Two opposed taper roller bearings carry the 6,000 rpm drive shaft of a tool holder. Their cups rest on fixed shoulders, and a nut clamps both cones towards each other. This part keeps the cones apart and so decides how much play the shaft has.

- Shaft: 30 mm, with a pressed journal of 30.01 mm at one end.
- Distance between the cones' facing ends: 30 mm nominal, to be adjusted at assembly for 0.01 to 0.02 mm of end play.
- Cone faces: 34 to 35 mm across. The cages begin at about 37 mm.
- Surrounding housing bore: 38 mm, standing still.
- It turns with the shaft, in grease, and is clamped for the holder's whole life.
- 200 a year.

End play of 0.01 to 0.02 mm cannot come from stacked tolerances, so the length is the adjustment: the ring is drawn as a blank 31 mm long, and its faces are ground to the measured value, nominally 30 mm. A blank of 30 mm would have no stock for this. Grinding only shortens it, and housing and bearings vary by tenths of a millimetre: where they need a longer ring, the nut would take up all the play and load the rollers. The extra millimetre covers these tenths and leaves both faces something to grind. The blanks are turned to 31 mm and hardened before they are ground. The faces must be parallel and must not bed in under the nut, which calls for hardened bearing steel. I turn it from bearing tube.

The 30.1 mm bore slides over the 30.01 journal. The outside is 35 mm: it bears on almost all of the cones' faces, stays clear of the cages, and leaves 1.5 mm to the fixed bore around it. A plain ring without steps can go in either way round and is easy to regrind.

CAD program (CadQuery, mm):

```python
"""Input spacer."""

import cadquery as cq

CENTRE_HEIGHT = 70  # mounting face to spindle axis
LOWER_BEARING = (30, 55, 17, 13, 5.9, 19, 16)  # 32006, C 36 kN
UPPER_BEARING = (30, 47, 12, 9, 4, 23, 11)  # 32906, C 17 kN
SPACER_PLAY = 0.1
RIB_TOP = 9
GEAR_BACK = 32
LOWER_Z, UPPER_Z = GEAR_BACK + LOWER_BEARING[2], CENTRE_HEIGHT + RIB_TOP  # the cups' backs
INPUT_SPACER_D = 35
GRINDING_STOCK = 1  # on the hardened blank's length; ground off at assembly to set the end play


def make_ring(bore, outside, length):
    """A plain ring that stands on z = 0."""
    return cq.Workplane("XY").circle(outside / 2).circle(bore / 2).extrude(length)


INPUT_SPACER = (UPPER_BEARING[0] + SPACER_PLAY, INPUT_SPACER_D, UPPER_Z - LOWER_Z + GRINDING_STOCK)

result = make_ring(*INPUT_SPACER)
```
